Field crews set a 14 kg drone battery down on concrete, gravel and truck beds many times a day, and its eight corners need protection. At each corner three faces meet; the upright ones spread by 1° away from the corner, and the upright edge between them is rounded to between 6 and 10 mm. From the corner, 47 mm is free along the long side before a lid screw, and 50 mm along the short side. Ribs or a joint begin 37 mm along the upright edge. When the battery slides into the drone, guides pass 8 mm outside the lower corners. One shape should serve all eight, which makes 240,000 a year.

A hard cap would crack or pass the blow on, so this one is TPU, injection moulded, and glued on.

It is a three-sided cap with 3 mm walls. That keeps it well inside the 8 mm up to the guides. It reaches 46 mm along both sides and 34 mm along the upright edge, just short of the lid screw and the ribs. The roof's inner corner is cut off at 45°, because a blow lands at the outer one.

The inside follows the battery's 1° slope with 0.05 mm of clearance, so it seats over its whole height and the glue film stays thin. The same slope releases it from the mould. The inner corner is rounded to about 6 mm, for the battery's sharpest edges; at the 10 mm ones it leaves about 1.4 mm of space behind the rubber. The outer top edge is bevelled. The cap is symmetrical about its diagonal, so it fits left, right, top and bottom.

CAD program (FreeCAD, mm):

```python
"""Battery bumper. A corner cap; the pack's corner is at the origin."""

import math

import FreeCAD as App
import Part
from FreeCAD import Vector

DRAFT = 1


def tan(degrees):
    return math.tan(math.radians(degrees))


BUMPER, BUMPER_H, BUMPER_T = 46, 34, 3
PACK, PACK_R = 80, 6


def outline(edge, z):
    """The pack's outline at height z, its rounded corner moved out to x = y = edge."""
    radius = edge + PACK_R
    crown = radius * math.sqrt(0.5) - PACK_R
    far = Vector(-PACK, -PACK, z)
    right, left = Vector(edge, -PACK, z), Vector(-PACK, edge, z)
    start, end = Vector(edge, -PACK_R, z), Vector(-PACK_R, edge, z)
    return Part.Wire([
        Part.LineSegment(far, right).toShape(),
        Part.LineSegment(right, start).toShape(),
        Part.Arc(start, Vector(crown, crown, z), end).toShape(),
        Part.LineSegment(end, left).toShape(),
        Part.LineSegment(left, far).toShape(),
    ])


def limit(by, z):
    """The bumper's extent with its cut-off corner, moved inward."""
    low, high = -BUMPER + by, 10 - by
    bevel = -30 + by * (math.sqrt(2) - 1)
    corners = [(high, high), (low, high), (low, bevel), (bevel, low), (high, low), (high, high)]
    return Part.makePolygon([Vector(x, y, z) for x, y in corners])


corner = BUMPER_H * tan(DRAFT) + 0.05

bumper = Part.makeLoft([
    outline(corner + BUMPER_T, -BUMPER_H),
    outline(corner + BUMPER_T - 0.6, 0),
    outline(corner - 0.6, BUMPER_T),
], True, True)
extent = Part.makeLoft([limit(0, -BUMPER_H), limit((BUMPER_H + 10) * tan(DRAFT), 10)], True, True)
pocket = Part.makeLoft([outline(corner, -BUMPER_H), outline(corner - BUMPER_H * tan(DRAFT), 0)], True, True)

result = bumper.common(extent).cut(pocket)
Part.show(result)
```
